The yoke carries the piston's push to two toggle links in an air gripper. Datum: the face that the piston pushes on, Z toward the links.

Below it hangs the piston, 6 high with a 6.1 bore. It floats on the yoke, held by a DIN 471 6 × 0.7 circlip and sealed by a 4.5 × 1 O-ring. There is room down to z -8.3.

Above, the yoke slides 7 mm in a fixed bronze bush of 10 mm bore, which spans z 7 to 20.5 at rest. At z 20.9 a 4 × 8 m6 dowel, fixed in the yoke, carries both links. Together they are 4.1 thick, with eyes of radius 3.5.

Thrust is 161 N. One link alone can push sideways with 350 N at full stroke, and the circlip may stop the yoke with 0.8 kN. We build 1,500 a year, greased at each service.

Side thrust on a sliding journal decides the material: 42CrMo4, turned in one chucking, with the 9.95 mm journal hardened and ground. The rod below is 6 mm, the circlip's shaft size, and ends at z -8. Its O-ring groove is 4.5 mm across, so a 0.8 kN stop gives 800 / 15.9 = 50 MPa there.

A 4.2 mm fork takes the links. Its floor lies 4 mm below the pin and clears their eyes by 0.5 mm. At that floor the side load bends the two cheeks with 350 × 4 = 1,400 N mm, or about 38 MPa if they share it evenly. At full stroke the fork has left the bush, so the whole round journal carries the thrust.

Two flats, 8 mm apart, match the dowel's length, so it is pressed in flush and cannot scrape the bush. Its seat is reamed to 3.985 mm to grip it. A 0.5 mm fillet relieves the corner between rod and head.

CAD program (CadQuery, mm):

```python
"""Yoke."""

import math
import cadquery as cq

EDGE = 0.5
LEAD_IN = 0.3
ROOT_R = 0.5
RING_Z = 1.5
RING_T = 1
OPEN = 15  # degrees that each finger leans out at rest
PIVOT_X, PIVOT_Z = 11, 59
TAIL_OUT, TAIL_L = 2, 12  # the tail pin lies outboard of the pivot and below it
LINK_L = 14
LINK_R = 3.5
LINK_T = 4
LAP_PLAY = 0.1
FORK_W, FORK_DEPTH = LINK_T + 2 * LAP_PLAY, LINK_R + 0.5  # forks of the yoke and the tails, depth from the pin
PIN_D = 4
YOKE_PIN_L = 8
PRESS_D = PIN_D - 0.015
CAP_T = 5.2
STOP_H = 2.3
PISTON_H = 6
GUIDE_D = 10
ROD_D, ROD_END = 6, 2  # the rod has its circlip's shaft size
HEAD_D, HEAD_OVER, FLAT_DOWN = GUIDE_D - 0.05, 4, 3  # the head's top above the yoke pin, its flats below it
ROD_GROOVE_D, ROD_GROOVE_W, ROD_GROOVE_DOWN = 4.5, 1.4, 3.8  # groove for a 4.5 x 1 O-ring
CLIP_GROOVE_D = 5.7
CLIP_GROOVE_W = 0.8
TAIL_ARM, TAIL_LEAN = math.hypot(TAIL_OUT, TAIL_L), math.radians(OPEN) - math.atan2(TAIL_OUT, TAIL_L)
TAIL_X = PIVOT_X - TAIL_ARM * math.sin(TAIL_LEAN)
TAIL_Z = PIVOT_Z - TAIL_ARM * math.cos(TAIL_LEAN)
LINK_RISE = math.degrees(math.acos(TAIL_X / LINK_L))
YOKE_PIN_Z = TAIL_Z - LINK_L * math.sin(math.radians(LINK_RISE))
CAP_Z = RING_Z + RING_T
PISTON_Z = CAP_Z + CAP_T + STOP_H
YOKE_Z = PISTON_Z + PISTON_H
YOKE_EYE = YOKE_PIN_Z - YOKE_Z
HEAD_H, ROD_L = YOKE_EYE + HEAD_OVER, PISTON_H + ROD_END


def turned(plane, outline):
    """A solid of revolution about the plane's y axis from (radius, y) corners."""
    return cq.Workplane(plane).polyline(outline).close().revolve(360, (0, 0), (0, 1))


def through_hole(d, length, sink):
    """A hole along Y about the origin, with a lead-in at both mouths."""
    r, half = d / 2, length / 2
    return turned("XY", [(0, -half), (r + sink, -half), (r, sink - half),
                         (r, half - sink), (r + sink, half), (0, half)])


def yoke_outline():
    """(radius, z) from the rod's end to the top of the head; z = 0 is the shoulder that the piston pushes on."""
    rod, head, clip, seal = ROD_D / 2, HEAD_D / 2, -PISTON_H - CLIP_GROOVE_W, -ROD_GROOVE_DOWN
    return [(0, -ROD_L), (rod - LEAD_IN, -ROD_L), (rod, LEAD_IN - ROD_L),
            (rod, clip), (CLIP_GROOVE_D / 2, clip), (CLIP_GROOVE_D / 2, -PISTON_H), (rod, -PISTON_H),
            (rod, seal), (ROD_GROOVE_D / 2, seal), (ROD_GROOVE_D / 2, seal + ROD_GROOVE_W), (rod, seal + ROD_GROOVE_W),
            (rod, 0), (head - EDGE, 0), (head, EDGE), (head, HEAD_H - LEAD_IN), (head - LEAD_IN, HEAD_H), (0, HEAD_H)]


yoke = (
    turned("XZ", yoke_outline())
    .edges("%CIRCLE")
    .filter(lambda e: abs(e.Center().z) < 0.01 and abs(e.radius() - ROD_D / 2) < 0.01)
    .fillet(ROOT_R)
)

# Fork for both links, with its lead-in
fork = (
    cq.Workplane("XY", origin=(0, 0, YOKE_EYE - FORK_DEPTH))
    .box(2 * HEAD_D, FORK_W, HEAD_H, centered=(True, True, False))
    .edges("|X")
    .fillet(ROOT_R)
)
lead_in = (
    cq.Workplane("YZ", origin=(0, 0, HEAD_H))
    .polygon(4, FORK_W + 2 * LEAD_IN)
    .extrude(HEAD_D, both=True)
)
yoke = yoke.cut(fork).cut(lead_in)

# Two flats, with which the yoke pin is pressed flush
for side in (1, -1):
    yoke = yoke.cut(fork.translate((0, side * (YOKE_PIN_L + FORK_W) / 2, FORK_DEPTH - FLAT_DOWN)))

yoke = yoke.cut(through_hole(PRESS_D, YOKE_PIN_L, LEAD_IN).translate((0, 0, YOKE_EYE)))

result = yoke
```
